A tractor's rear hitch has a lift shaft that turns inside a fixed housing. This piece is the housing's middle, and the implement's top link pulls on it.

Datum: middle of the shaft's axis, x sideways.
- The shaft is 44.85 mm in diameter and must not touch the piece.
- Two 10 mm hanger plates close the ends, with their inner faces at x = ±102. The shaft's bushes lie beyond them, with their middles at x = ±151. When the lift ram stalls, the shaft loads the right-hand bush with up to 70 kN.
- Two 8 mm lugs with 60.3 mm holes sit round the piece, from x = ±23 to ±31. The top link pulls or pushes them with up to 10 kN, 28 mm below the axis.
- Grease for both bushes is fed here through one M6 nipple.
- Outdoors; 25 a year.

It spans two plates, surrounds a shaft and stores grease, so plain round tube is enough. I saw 60 × 5 mm S355 tube to 204 mm, the distance between the hangers, and weld it to them and to the lugs.

The 50 mm bore leaves 2.6 mm round the shaft. That keeps the two apart and lets grease travel to both ends.

In bending, each lug puts 5 kN about 75 mm from a hanger: 375 N·m / 10,980 mm³ = 34 MPa. The top link's twist, 10 kN × 28 mm = 280 N·m, adds at most 13 MPa of shear. The stalled ram asks far more: 70 kN on a bush 44 mm outside the middle of its hanger bends the tube's end with 3,080 N·m, which is 281 MPa against the 355 MPa yield of S355. A 4 mm wall would see 333 MPa, so I keep 5 mm, which also gives the M6 nipple five turns of thread.

The nipple's hole is at mid-length, between the lugs, so both bushes are equally far from it.

CAD program (CadQuery, mm):

```python
"""Cross tube, drawn along z, which is the brief's x; the nipple's hole, on the program's +x side, faces down."""

import cadquery as cq

ROCK_TUBE_D = 60
ROCK_TUBE_T = 5
HANGER_X = 102
GREASE_D = 6  # nipples DIN 71412, M6


def grease_way(radius, z):
    """The tapped hole of a grease nipple, along x through the wall of the round part"""
    return cq.Workplane("YZ", origin=(0, 0, z)).circle(GREASE_D / 2).extrude(radius + 1)


def make_cross_tube():
    return (
        cq.Workplane("XY")
        .circle(ROCK_TUBE_D / 2)
        .circle(ROCK_TUBE_D / 2 - ROCK_TUBE_T)
        .extrude(HANGER_X, both=True)
        .cut(grease_way(ROCK_TUBE_D / 2, 0))
    )


result = make_cross_tube()
```
